The last pinion in a servo's train drives the output wheel and is the most heavily loaded pinion of all.

Heights in mm from the deck:
- Fixed hardened pin, Ø2. Deck to ceiling 7.2, with a 0.1 shim at each end.
- Output wheel: 31 teeth, module 0.4, 25°, shift −0.3, hardened steel, from 0.2 to 4.15, at 8.6 centres; ratio 31:12.
- Our pinion also carries a separate steel wheel, 32 teeth, module 0.3, 2.7 wide. It must lie above the output wheel and within 3.55 to 7.35, where its driver runs.

At stall, 0.8 N·m comes in through that wheel and 316 N goes out at the output's pitch circle, for seconds at a time. Speed reaches 260 rpm. Grease is PTFE. Play matters, since it shows directly at the control surface. We build 5,000 a year.

316 N on a 3.95 mm face at module 0.4 is 200 MPa before tooth form and notch, which about triple it. So this is 16MnCr5, turned, reamed, hobbed and case-hardened. Twelve teeth are just free of undercut at 25°; the +0.3 shift is there to match the wheel, and it thickens the roots.

The piece is 6.9 mm long, which leaves 0.1 mm of end play between the shims. Full teeth take 4.2 mm of it and cover the whole output wheel. Over the other 2.7 mm the tips are ground down to 5.1 mm, and the broached wheel is pressed on there. The teeth drive it, so 0.8 N·m does not depend on friction. The full teeth stop the wheel 0.2 mm clear of the output wheel.

The bore is lapped to 2.015 mm after pressing. That play is kept small because it reaches the output. One millimetre of steel remains under the tooth roots.

The part in FreeCAD (millimetres):

```python
"""Fourth pinion, drawn upside down: z = 0 is the wheel's end, which stands 7.05 above the deck in the servo, and z runs toward the deck."""

from math import acos, cos, pi, radians, sin, tan

import FreeCAD as App
import Part
from FreeCAD import Vector

MODULE = (0.3, 0.3, 0.3, 0.3, 0.4)
PINION_TEETH = (9, 9, 9, 12, 12)
PRESSURE_ANGLE, SHIFT = 25, 0.3  # the shift is plus on each pinion and minus on its wheel
ADDENDUM = (0.85, 0.85, 0.85, 0.9, 0.9)  # the pinions' tips are shortened to a land of 0.4 module
BACKLASH = (0.015, 0.015, 0.015, 0.01, 0.01)  # taken off each gear's teeth; the last two pairs are matched on a rolling tester
PIN_OF = {1: 0, 2: 2, 3: 0, 4: 1}  # the fourth gear has its pin to itself, and so the whole height for its faces
FACE = {1: 1.3, 2: 1.4, 3: 1.4, 4: 2.7, 5: 3.95}
PINION_L = {0: 1.5, 1: 3.25, 2: 8.6, 3: 5.2, 4: 6.9}
SEAT_D = {1: 2.95, 2: 2.95, 3: 3.85, 4: 5.1}  # each wheel is broached, and pressed on its pinion's shortened teeth
NOSE, NOSE_D = {1: 0, 2: 1.65, 3: 0, 4: 0}, 2  # the second pinion's plain nose lifts its wheel over the motor pinion
SHAFT_FLAT = 0.65
GEAR_BREAK = 0.08
PIN_D = (1.5, 2, 1.2)
PIN_PLAY = (0.02, 0.015, 0.02)  # the reamed bores are lapped to this once their wheels are on; no machine here laps
GEAR_BORE = (2 * SHAFT_FLAT - 0.05, *(PIN_D[pin] + PIN_PLAY[pin] for pin in PIN_OF.values()))


def half_section(points):
    """A section of (radius, z) points, to revolve about z."""
    corners = [Vector(r, 0, z) for r, z in points]
    return Part.Face(Part.makePolygon(corners + corners[:1]))


def polar(r, angle):
    return Vector(r * cos(angle), r * sin(angle), 0)


def tip_d(module, teeth, shift, addendum, thin):
    return module * (teeth + 2 * addendum + 2 * shift)


def flank(module, teeth, shift, thin, foot, tip, points=5):
    """One involute flank between two diameters, as (radius, angle from the tooth's middle)."""
    a, pitch_r = radians(PRESSURE_ANGLE), module * teeth / 2
    base_r = pitch_r * cos(a)
    at_base = (module * (pi / 2 + 2 * shift * tan(a)) - thin) / (2 * pitch_r) + tan(a) - a
    radii = [(foot + (tip - foot) * k / (points - 1)) / 2 for k in range(points)]
    rolls = [acos(min(base_r / r, 1)) for r in radii]
    return [(r, at_base - tan(roll) + roll) for r, roll in zip(radii, rolls)]


def spline(points):
    curve = Part.BSplineCurve()
    curve.interpolate(points)
    return curve.toShape()


def toothed(teeth, side, root):
    """The outline of a gear with that flank and root diameter; one tooth points along +x."""
    (foot_r, foot_a), (tip_r, tip_a), pitch = side[0], side[-1], 2 * pi / teeth
    edges = []
    for middle in (k * pitch for k in range(teeth)):
        edges += [
            spline([polar(r, middle - a) for r, a in side]),
            Part.Arc(*[polar(tip_r, middle + a) for a in (-tip_a, 0, tip_a)]).toShape(),
            spline([polar(r, middle + a) for r, a in reversed(side)]),
            Part.Arc(polar(foot_r, middle + foot_a), polar(root / 2, middle + pitch / 2), polar(foot_r, middle + pitch - foot_a)).toShape(),
        ]
    return Part.Face(Part.Wire(edges))


def pinion_data(k):
    return MODULE[k], PINION_TEETH[k], SHIFT, ADDENDUM[k], BACKLASH[k]


def gear_outline(module, teeth, shift, addendum, thin, beyond=0):
    """Involute teeth with rounded roots."""
    root, tip = module * (teeth - 2.5 + 2 * shift), tip_d(module, teeth, shift, addendum, thin)
    return toothed(teeth, flank(module, teeth, shift, thin, root + module / 2, tip + beyond), root)


def pinion_section(k):
    """A pinion's blank, from the wheel's end up: the wheel's seat, then the full teeth."""
    tip, length, c = tip_d(*pinion_data(k)) / 2, PINION_L[k], GEAR_BREAK
    bore = GEAR_BORE[k] / 2
    if k == 0:
        return [(bore, 0), (tip - c, 0), (tip, c), (tip, length - c), (tip - c, length), (bore, length)]
    seat, nose, shoulder = SEAT_D[k] / 2, NOSE[k], NOSE[k] + FACE[k]
    foot = [(NOSE_D / 2, 0), (NOSE_D / 2, nose), (seat - c, nose), (seat, nose + c)] if nose else [(seat - c, 0), (seat, c)]
    return [(bore, 0), *foot, (seat, shoulder), (tip, shoulder), (tip, length - c), (tip - c, length), (bore, length)]


k = 4

blank = half_section(pinion_section(k)).revolve(Vector(0, 0, 0), Vector(0, 0, 1), 360)
blank.rotate(Vector(0, 0, 0), Vector(0, 0, 1), 180 / PINION_TEETH[k])  # the blank's seam falls in a gap, clear of the teeth
teeth = gear_outline(*pinion_data(k), beyond=0.01).extrude(Vector(0, 0, PINION_L[k]))

result = blank.common(teeth).removeSplitter()
Part.show(result)
```
